In this stator a ring of stacked sheets, 44.8 long, closes the magnetic circuit round twelve teeth and holds them in the housing.
- Teeth: every 30 degrees, 4.4 wide, flat tips at radius 25.325. The ring goes over them along the shaft and must press on the tips, since any gap there costs torque.
- Coils: between the teeth their flat outer sides lie at radius 24.7, square to each tooth.
- Housing: aluminium, bore 56, up to 98 C. The ring must stay tight in it and carry 3.8 N m.
- While the housing goes on, a blade through a window over one tooth has to hold the ring at its angle.
- The flux alternates at up to 500 Hz.
- Quantity: 2,560,000 sheets a year.

Torque depends on the joint with the teeth, so that joint sets the inside. Each notch floor lies at radius 25.3, 0.05 tight on the diameter over the tips. At 150 C the ring grows by about 0.08 there and slides over. The notches leave 0.02 on the tooth's width, because a ring that also gripped the flanks would jam.

Elsewhere the inside is twelve-sided: flats at radius 24.8, each with a notch in its middle, follow the coils 0.1 away and leave more iron than a round bore clear of their corners. The ring is about 3.1 thick beside the notches, 2.7 behind them and 2.4 midway between the teeth.

The rim is 56.08 across. Aluminium outgrows steel by 56 × 9 × 10⁻⁶ × 78 = 0.04 when hot, so half of the 0.08 fit remains. A round groove 0.4 deep over one tooth takes the blade.

The sheet is M270-35A, 0.35 thick, for low loss at 500 Hz. It is stamped, stacked in the die and bonded by its varnish.

CAD program (FreeCAD, mm):

```python
"""Yoke lamination."""

import FreeCAD as App
import Part
from FreeCAD import Vector
from math import cos, radians, sin, tan

STATOR_D = 56
SHRINK_FIT = 0.08
TEETH = 12
SHEET_T = 0.35
TOOTH_W = 4.4
YOKE_FLAT = 24.8
TOOTH_TIP = 25.3
PUNCH_R = 0.25
TOOTH_PLAY = 0.02  # the yoke grips the teeth by their tips, and its notches only guide their flanks
CLOCK_GROOVE_D, CLOCK_GROOVE_DEPTH = 1.6, 0.4
SLOT_ANGLE = 180 / TEETH


def turned(x, y, angle):
    a = radians(angle)
    return x * cos(a) - y * sin(a), x * sin(a) + y * cos(a)


def slope(length, angle):
    return length * tan(radians(angle))


TOOTH_ANGLES = [360 / TEETH * k for k in range(TEETH)]
CLOCK_GROOVE = (0, (STATOR_D + CLOCK_GROOVE_D) / 2 - CLOCK_GROOVE_DEPTH)


def yoke_corners():
    """Twelve flats, each with a notch that takes a tooth."""
    w = (TOOTH_W + TOOTH_PLAY) / 2
    flat = [(w, YOKE_FLAT), (w, TOOTH_TIP), (-w, TOOTH_TIP), (-w, YOKE_FLAT), (-slope(YOKE_FLAT, SLOT_ANGLE), YOKE_FLAT)]
    return [turned(*point, angle) for angle in TOOTH_ANGLES for point in flat]


def punched(corners):
    r = PUNCH_R - 0.01
    points = [Vector(x, y, 0) for x, y in corners]
    arcs = []
    for before, corner, after in zip(points[-1:] + points[:-1], points, points[1:] + points[:1]):
        u = (before - corner).normalize()
        v = (after - corner).normalize()
        half = u.getAngle(v) / 2
        reach = r / tan(half)
        middle = corner + (u + v).normalize() * (r / sin(half) - r)
        arcs.append((corner + u * reach, middle, corner + v * reach))
    edges = []
    for arc, following in zip(arcs, arcs[1:] + arcs[:1]):
        edges.append(Part.Arc(*arc).toShape())
        edges.append(Part.LineSegment(arc[2], following[0]).toShape())
    return Part.Face(Part.Wire(edges))


# the seam of the rim lies in the clock groove
yoke = Part.makeCylinder((STATOR_D + SHRINK_FIT) / 2, SHEET_T).rotated(Vector(0, 0, 0), Vector(0, 0, 1), 90)
yoke = yoke.cut(punched(yoke_corners()).extrude(Vector(0, 0, SHEET_T)))
# a blade through the socket's window clocks the core while the frame shrinks on
yoke = yoke.cut(Part.makeCylinder(CLOCK_GROOVE_D / 2, SHEET_T, Vector(*CLOCK_GROOVE, 0)))

result = yoke.removeSplitter()
Part.show(result)
```
